We need the bottom of an open rinse tank, 20 a year. It lies on a flat floor that supports it fully. Four walls, 19.05 mm thick, stand on it and are welded inside and out with PP rod. Their outer faces form a rectangle 3,848.1 × 800.1 mm, centred on the base. Three cross walls, also 19.05 mm thick, are welded on top, with their near faces 997, 1,949.5 and 2,902 mm from the inner face of the left end wall. Two anchor ears are welded to the right-hand edge.

Water at 15 to 60 °C with dilute acids and caustic stands up to 749 mm deep at rest. The long walls' feet pass up to 311 N·m per metre into the base. The rim above covers 3,962 × 914 mm; stay inside that outline. The welder needs room for a nozzle along the outer seam. Our sheet is up to 4 m long.

The base has to seal to the walls and hold their feet. PP sheet resists the water and welds to the PP rod.

The wall's bending moment passes round the corner into the base. At 311 N·m per metre, a base as thick as the walls, 19.05 mm, would bear 6 × 311 / 19.05², about 5 MPa. That is too much: under constant load at 60 °C, welded PP should carry only 2 to 3 MPa. So I make the base from 30 mm sheet, which brings the stress to 6 × 311 / 30², about 2 MPa. The floor carries the weight of the water.

The 10.95 mm by which the base is thicker than the walls goes below, so the walls keep their level in the model and the whole tank stands that much higher on the floor. I ask the ears' designer to set the ears 10.95 mm lower, so that they lie on the floor too.

The long walls' feet bear the same moment, so at 19.05 mm they are too thin as well. I ask their designer for 30 mm, with the extra 10.95 mm on the inside: the outer faces then stay where this base expects them, and the cross walls become 21.9 mm shorter. The tank must not be built until the long walls have this thickness.

It extends 38.1 mm beyond the walls on every side. This ledge takes the outer weld and gives the nozzle room, and it stays 19 mm inside the rim's outline. The result is 3,924.3 × 876.3 mm, which comes from a 4 m sheet without a joint.

A plain rectangle is enough, cut on the panel saw. There are no holes or grooves: the walls stand on the flat face, and nothing pierces the wet floor.

CAD program (FreeCAD, mm):

```python
"""Base."""

import FreeCAD as App
import Part
from FreeCAD import Vector

IN = 25.4
LENGTH = 156 * IN
INSIDE_W = 30 * IN
PLATE = 0.75 * IN  # walls and rim; also the level that the walls stand on
BASE_T = 30  # bears the moment from the walls' feet; what exceeds PLATE goes below
RIM_W = 3 * IN
LEDGE = 1.5 * IN  # base beyond the walls; the weld beads on it are not drawn
INSIDE_L = LENGTH - 2 * RIM_W
OUTSIDE_L, OUTSIDE_W = INSIDE_L + 2 * PLATE, INSIDE_W + 2 * PLATE
BASE_L, BASE_W = OUTSIDE_L + 2 * LEDGE, OUTSIDE_W + 2 * LEDGE

base = Part.makeBox(BASE_L, BASE_W, BASE_T, Vector(-BASE_L / 2, -BASE_W / 2, PLATE - BASE_T))

result = base
Part.show(result)
```
